- Seals the removable connector panel on a robot's base against coolant mist (IP54).
- Panel: 158 mm high, 128 mm wide, 5 mm corner radii, flat and painted.
- Opening behind it: 132 × 102 mm on the same centre, in a machined rim.
- Six steel spacers, Ø6, hold the panel exactly 1 mm off the rim. From the centre, as height and width: (±70, ±57.5) and (0, ±57.5).
- The panel comes off for service and goes back on the same seal.
- The screws press on the spacers, so the seal gets only the squeeze that the gap gives.
- 300 a year.

With the gap fixed at 1 mm, the free thickness sets the squeeze. Closed-cell foam 1.5 mm thick is compressed by a third. It is soft enough that the screws close the panel onto its spacers without bowing it, and closed cells don't soak up coolant.

The ring covers the whole land between panel edge and opening, 13 mm wide on all sides. Six Ø6 holes fit round the spacers, which also hold the gasket in place while the panel goes on. At the sides 3.5 mm of foam remains on either side of each hole, so the seal runs unbroken both inside and outside the screws.

It is cut from sheet by laser in one piece, with no joint to leak and no cutting die to make.

The part in build123d (millimetres):

```python
"""Rear panel gasket."""

import math
from collections import namedtuple
from build123d import *

LEAD_IN = 0.5
Foam = namedtuple("Foam", "free set")
THIN = Foam(1.5, 1)
SPACER_D = {3: 4.5, 4: 6}
PITCH = {2.5: 0.45, 3: 0.5, 4: 0.7, 5: 0.8, 6: 1.0, 8: 1.25, 10: 1.0, 16: 1.5}
BOX_HALF, BOX_BACK, BOX_BOTTOM, BOX_TOP = 65, 153, 10, 170
BOX_RIM = 14
PANEL_T = 4
Seat = namedtuple("Seat", "face d depth lead", defaults=(LEAD_IN,))


def face(origin, normal, u):
    return Plane(origin=origin, x_dir=u, z_dir=normal)


def polar(r, angle):
    return (r * math.cos(math.radians(angle)), r * math.sin(math.radians(angle)))


def circle_of(d, count, start=0):
    return tuple(polar(d / 2, start + 360 * k / count) for k in range(count))


def corners(w, h, u=0, v=0):
    return tuple((u + a * w / 2, v + b * h / 2) for a, b in ((1, 1), (-1, 1), (-1, -1), (1, -1)))


def outline(points, radius=0):
    turning = sum(a[0] * b[1] - a[1] * b[0] for a, b in zip(points, [*points[1:], points[0]]))
    with BuildSketch() as sketch:
        Polygon(*(points if turning > 0 else points[::-1]), align=None)
        if radius:
            fillet(sketch.vertices(), radius)
    return sketch.sketch


def disc(d):
    with BuildSketch() as sketch:
        Circle(d / 2)
    return sketch.sketch


def chamfered(profile):
    """A corner with a third number is broken by that much."""
    points = []
    for before, corner, after in zip(profile[-1:] + profile[:-1], profile, profile[1:] + profile[:1]):
        if len(corner) < 3 or not corner[2]:
            points.append(tuple(corner[:2]))
            continue
        for other in (before, after):
            share = corner[2] / math.dist(corner[:2], other[:2])
            points.append(tuple(c + (o - c) * share for c, o in zip(corner[:2], other)))
    return points


def spin(profile, plane=Plane.XY, mode=Mode.ADD):
    """Revolves (r, z) corners about a plane's z."""
    section = face(plane.origin, -plane.y_dir, plane.x_dir)
    revolve(section * outline(chamfered(profile)), Axis(plane.origin, plane.z_dir), mode=mode)


def drill_depth(holes):
    return holes.depth + (3 * PITCH[holes.d] if holes.kind == "tap" else 0)


def cut(*features):
    for f in features:
        if isinstance(f, Seat):
            r = f.d / 2
            mouth = [(r, -f.lead), (r + f.lead, 0)] if f.lead else []
            spin([(0, -f.depth), (r, -f.depth), *mouth, (r + f.lead, 1), (0, 1)], f.face, Mode.SUBTRACT)
            continue
        r = f.d / 2
        low = [(0, -drill_depth(f)), (r - PITCH[f.d] / 2, -drill_depth(f)), (r - PITCH[f.d] / 2, -f.depth)] if f.kind == "tap" else [(0, -f.depth)]
        top = [(r, -f.head[1]), (f.head[0] / 2, -f.head[1]), (f.head[0] / 2, 0)] if f.head else [(r, 0)]
        with BuildPart() as tool:
            spin([*low, (r, -f.depth), *top, (0, 0)])
        with Locations(f.face), Locations(*f.spots):
            add(tool.part, mode=Mode.SUBTRACT)


Z = (0, 0, 1)
DOWN = (0, 0, -1)


def along(y, z=0, sign=-1, u=DOWN):
    """A face that looks forward (or with sign 1 backward)."""
    return face((0, y, z), (0, sign, 0), u)


Lid = namedtuple("Lid", "face size opening screws m t foam thread")
PANEL_Z, PANEL_H = (BOX_BOTTOM + BOX_TOP) / 2, BOX_TOP - BOX_BOTTOM
PANEL = Lid(along(BOX_BACK, PANEL_Z, 1, Z), (PANEL_H - 2, 2 * BOX_HALF - 2), (PANEL_H - 2 * BOX_RIM, 2 * (BOX_HALF - BOX_RIM)),
            corners(PANEL_H - BOX_RIM - 6, 2 * BOX_HALF - BOX_RIM - 1) + circle_of(2 * BOX_HALF - BOX_RIM - 1, 2, 90), 4, PANEL_T, THIN, 8.2)


def shape_of(size, radius=5):
    return outline(corners(*size), radius) if isinstance(size, tuple) else disc(size)


def flat(sketch, t, cuts=()):
    with BuildPart() as part:
        extrude(sketch, t, dir=Z)
        cut(*cuts)
    return part.part


def pierced(blank, *holes):
    with BuildSketch() as sketch:
        add(blank)
        for spots, d in holes:
            with Locations(*spots):
                Circle(d / 2, mode=Mode.SUBTRACT)
    return sketch.sketch


def lid_gasket(lid):
    with BuildSketch() as sketch:
        add(pierced(shape_of(lid.size), (lid.screws, SPACER_D[lid.m])))
        add(shape_of(lid.opening), mode=Mode.SUBTRACT)
    return sketch.sketch, lid.foam.free, []


lid = PANEL

result = flat(*lid_gasket(lid))
```
